A hollow input shaft must drive two pinions at right angles to it, each 1.5 times as fast. This is the gear on that shaft.

Datum is the point where the axes cross. The pinions have 22 teeth, module 2, 20° pressure angle, and are shifted outward by 0.25 module. Their teeth reach from about 31 to 40 mm from the datum. The shaft's journal is 40.01 mm; its collar ends at z = 21.5, and a shim and bearing start at z = 36. The key is 5 × 5 × 14, standing 2 mm out of the shaft. Everything turns in a 69 mm bore, in grease.

Torque is 25 N m at stall, all of which one pinion may take. 240 a year.

The ratio gives 33 teeth. At module 2 the gear is 67.4 mm across its tips, which leaves 0.8 mm all round in the 69 mm bore.

A 40 mm bore inside so small a gear leaves little metal over the keyway. The hub therefore begins at z = 21.5, behind the toe's roots, and about 4.6 mm remains over the keyway. Inside the toe the gear is opened to 54 mm. Behind the teeth the hub is 56 mm and runs back to the shim.

The key sees 25 N m / 20 mm = 1,250 N on 9 × 1.7 mm, or 82 MPa.

It is turned from 16MnCr5 bar; the teeth are milled, the keyway broached, and the gear case-hardened and ground. Keyway and recess corners have 0.5 mm radius so the quench doesn't start cracks there.

The model, in CadQuery:

```python
"""Apex gear."""

import math
import cadquery as cq

LEAD = 0.5  # lead-in and edge chamfer
GEAR_PLAY = 0.03  # over the journal's nominal size
GEAR_CORNER = 0.5  # in the keyways and recesses of the hardened gears
INPUT_BEARING = (40, 52, 7)  # 6808: bore, outside, width
SHIM = 0.5  # each is picked from 0.3 to 0.8: a gear's shim sets its mesh, then a bearing's shim the end play
INPUT_KEY = (5, 14, 3, 2.3)
PRESSURE_ANGLE = 20
BACKLASH = 0.1  # in modules, at the heel; the cutter's ridges and the quench take about half of it
ADDENDUM, DEDENDUM, SHIFT = 0.9, 1.25, 0.25  # in modules; the pinions are shifted out
APEX_MESH, APEX_MODULE = (33, 22), 2  # teeth of gear and pinion; fine, to leave a rim of 1.2 tooth depths over each keyway
APEX_FACE = 58
APEX_RIB = 2
SEAL_DEPTH = 12.5  # from the outer face of the bearing's cover in to the floor of its seal
OUTER_SEAL_Z = APEX_FACE - SEAL_DEPTH
OUTER_BEARING_Z = OUTER_SEAL_Z - APEX_RIB - INPUT_BEARING[2]
APEX_GEAR_FRONT, APEX_GEAR_BACK, APEX_GEAR_RIM = 21.5, OUTER_BEARING_Z - SHIM, 29  # the hub begins behind the roots of the toe
APEX_GEAR_TOE_D, APEX_GEAR_HUB_D = 54, 56
HUB_FILLET = 1


def keyway(key, d, length):
    """The cutter of a hub's keyway, toward +x."""
    return (
        cq.Workplane()
        .box(d / 2 + key[3], key[0], length, centered=(False, True, False))
        .edges("|Z")
        .fillet(GEAR_CORNER)
    )


class Bevel:
    def __init__(self, teeth, mate, module):
        shift = SHIFT if teeth < mate else -SHIFT
        self.teeth, self.module = teeth, module
        self.cone = math.atan2(teeth, mate)
        self.distance = module * math.hypot(teeth, mate) / 2
        self.base = math.asin(math.sin(self.cone) * math.cos(math.radians(PRESSURE_ANGLE)))
        self.tip = self.cone + math.atan((ADDENDUM + shift) * module / self.distance)
        self.root = self.cone - math.atan((DEDENDUM - shift) * module / self.distance)
        self.gap = (math.pi / 2 - 2 * shift * math.tan(math.radians(PRESSURE_ANGLE)) + BACKLASH / 2) / teeth

    def involute(self, angle):
        angle = max(angle, self.base)
        return math.acos(math.cos(angle) / math.cos(self.base)) / math.sin(self.base) - math.acos(math.tan(self.base) / math.tan(angle))

    def heel(self, angle):
        """(radius, z) on the back cone."""
        reach = self.distance / math.cos(angle - self.cone)
        return reach * math.sin(angle), reach * math.cos(angle)

    def flank(self, angle):
        """A point of the spherical involute of the gap about +x, in the plane that touches the back cone."""
        turn = self.gap + self.involute(angle) - self.involute(self.cone)
        ray = cq.Vector(math.sin(angle) * math.cos(turn), math.sin(angle) * math.sin(turn), math.cos(angle))
        return ray * (self.distance / ray.dot(cq.Vector(math.sin(self.cone), 0, math.cos(self.cone))))

    def gap_edges(self):
        """Root corner, then start, middle and end of the flank's arc."""
        low, high = max(self.base, self.root + 0.02), self.tip + 0.01
        return [self.flank(a) for a in (self.root, low, (low + high) / 2, high)]

    def gap_section(self, size):
        right = [p * size for p in self.gap_edges()]
        left = [cq.Vector(p.x, -p.y, p.z) for p in right]
        return cq.Wire.assembleEdges([
            cq.Edge.makeLine(right[1], right[0]),
            cq.Edge.makeLine(right[0], left[0]),
            cq.Edge.makeLine(left[0], left[1]),
            cq.Edge.makeThreePointArc(left[1], left[2], left[3]),
            cq.Edge.makeLine(left[3], right[3]),
            cq.Edge.makeThreePointArc(right[3], right[2], right[1]),
        ])

    def gaps(self):
        gap = cq.Solid.makeLoft([self.gap_section(0.62), self.gap_section(1.12)], True)
        return cq.Compound.makeCompound([
            gap.rotate(cq.Vector(0, 0, 0), cq.Vector(0, 0, 1), (k + 0.5) * 360 / self.teeth)
            for k in range(self.teeth)
        ])

    def crown(self, toe_r):
        """The blank's corners from the toe's tip to the foot of the back cone."""
        return [(toe_r, toe_r / math.tan(self.tip)), self.heel(self.tip), self.heel(self.root - 0.03)]


APEX_GEAR = Bevel(*APEX_MESH, APEX_MODULE)
toe, heel_tip, heel_root = APEX_GEAR.crown(APEX_GEAR_TOE_D / 2)
hub_r = APEX_GEAR_HUB_D / 2
bore_r = (INPUT_BEARING[0] + GEAR_PLAY) / 2

blank = (
    cq.Workplane("XZ")
    .moveTo(*toe)
    .lineTo(*heel_tip)
    .lineTo(*heel_root)
    .lineTo(heel_root[0], APEX_GEAR_RIM)
    .lineTo(hub_r + HUB_FILLET, APEX_GEAR_RIM)
    .tangentArcPoint((-HUB_FILLET, HUB_FILLET))
    .lineTo(hub_r, APEX_GEAR_BACK - LEAD)
    .lineTo(hub_r - LEAD, APEX_GEAR_BACK)
    .lineTo(bore_r, APEX_GEAR_BACK)
    .lineTo(bore_r, APEX_GEAR_FRONT + LEAD)
    .lineTo(bore_r + LEAD, APEX_GEAR_FRONT)
    .lineTo(APEX_GEAR_TOE_D / 2 - GEAR_CORNER, APEX_GEAR_FRONT)
    .tangentArcPoint((GEAR_CORNER, -GEAR_CORNER))
    .close()
    .revolve(360, (0, 0, 0), (0, 1, 0))
)

result = blank.cut(cq.Workplane(obj=APEX_GEAR.gaps())).cut(keyway(INPUT_KEY, INPUT_BEARING[0], APEX_GEAR_BACK))
```
